Between a robot's palm and its thumb sits a link that swings the thumb across the palm, through 80°. The same part serves both hands, so it swings to one side in the right hand and to the other in the left. Its turning axis is z, with the thumb pointing along y.

The palm leaves a notch from z -8.3 to 9, with a wall 8.5 mm behind the axis. A servo spline, 4.8 mm with 20 teeth, comes down from the top as far as z 5.5 (0.45 N m at stall). A fixed 3 mm pin comes up from below to z -4.3. The thumb hinges on a 2 mm pin, 12 mm long, along x at y 21; its tongue is 6.4 mm wide and 9 mm thick.

Two 0.6 mm tendons, up to 62 N in the closing one, arrive from the palm at z ±2. They must pass the hinge about 5 mm above and below it, and swinging the thumb must hardly pull them. 40 a year.

The tendons are the hard part. If they pass close to the turning axis, swinging changes their length very little. So I open the hub toward the palm by flared mouths, 6 mm high, that cover the swing and end at the axis. From there a 2 mm slot spreads toward the hinge and leads the lines above and below it.

The lines bend at the slot's lips, 0.17 mm ahead of the axis and 0.7 mm beside it, so a full swing shortens each path by 0.17 × (1 - cos 80°) + 0.7 × sin 80°, or about 0.8 mm. A round 6 mm chamber on the axis would put the lips 2.8 mm ahead and make that about 3 mm: lines tied taut at one end of the swing would be slack at the other, or be pulled hard on the way back.

The hub is 15.6 mm across, inside the 8.5 mm to the wall. It stands 0.2 and 0.3 mm clear of the notch's faces, so spline and pin trap it without a screw. The spline's socket is printed with 0.06 mm of interference. At stall its teeth bear about 196 N on 20 × 0.2 × 3.3 mm², or 15 MPa, which PETG should take; I'll test it. The lower hole is 3.2 mm, a running fit.

The outer end is a fork 13 mm wide with a 7 mm slot, leaving 3 mm cheeks for the hinge pin. Printing in 0.12 mm layers suits the small features.

CAD program (CadQuery, mm):

```python
"""Thumb base."""

import math
import cadquery as cq

TIGHT = 0.06
RUNNING, PIN_TIGHT = 0.2, 0.02  # what a printed bore is larger than what turns in it, and smaller than a knurled pin's shank
MICRO_SPLINE, MICRO_SPLINE_TOP, MICRO_TEETH = 4.8, 5.5, 20
SERVO_BOSS = 2
FINGER_R = 7.5
FINGER_HALF = 6.5
FINGER_SLOT = 3.5
FINGER_PIN = 2
THUMB_AT, THUMB_REACH, THUMB_NOTCH = (-8.5, 33, -31), 21, (-39.3, -22)


def polar(radius, angle):
    return radius * math.cos(math.radians(angle)), radius * math.sin(math.radians(angle))


def spline_outline(spline, teeth, tight=0):
    return [polar((spline - tight) / 2 - 0.2 * (k % 2), 90 + 180 * k / teeth) for k in range(2 * teeth)]


low, high = (z - THUMB_AT[2] for z in THUMB_NOTCH)

arm = (
    cq.Workplane("YZ")
    .moveTo(0, -FINGER_R)
    .lineTo(THUMB_REACH, -FINGER_R)
    .threePointArc((THUMB_REACH + FINGER_R, 0), (THUMB_REACH, FINGER_R))
    .lineTo(0, FINGER_R)
    .close()
    .extrude(FINGER_HALF, both=True)
)
hub = cq.Workplane("XY", origin=(0, 0, low + 0.3)).circle(FINGER_R + 0.3).extrude(high - low - 0.5)

# The finger fork and its pin
fork = (
    cq.Workplane("XY")
    .box(2 * FINGER_SLOT, 26.5, 40, centered=(True, False, True))
    .translate((0, THUMB_REACH - 6.5, 0))
)
pin = (
    cq.Workplane("YZ")
    .center(THUMB_REACH, 0)
    .circle((FINGER_PIN - PIN_TIGHT) / 2)
    .extrude(FINGER_R, both=True)
)

spline_bottom = high - MICRO_SPLINE_TOP + SERVO_BOSS - 0.1
spline = (
    cq.Workplane("XY", origin=(0, 0, spline_bottom))
    .polyline(spline_outline(MICRO_SPLINE, MICRO_TEETH, TIGHT))
    .close()
    .extrude(high - spline_bottom)
)
pivot = cq.Workplane("XY", origin=(0, 0, low)).circle((3 + RUNNING) / 2).extrude(-4 - low)

# The mouths end at the turning axis, so that swinging hardly pulls the tendons
mouth = cq.Workplane("XY").polyline([(0, 0), (-5, -9), (9, -9), (9, 1.5)]).close().extrude(3, both=True)
tendons = (
    cq.Workplane("YZ")
    .polyline([(-1, -2.8), (THUMB_REACH - 6, -6.2), (THUMB_REACH - 6, 6.2), (-1, 2.8)])
    .close()
    .extrude(1, both=True)
)  # the tendons' way

result = (
    arm.union(hub)
    .cut(fork)
    .cut(pin)
    .cut(spline)
    .cut(pivot)
    .cut(mouth)
    .cut(mouth.mirror("YZ"))
    .cut(tendons)
)
```
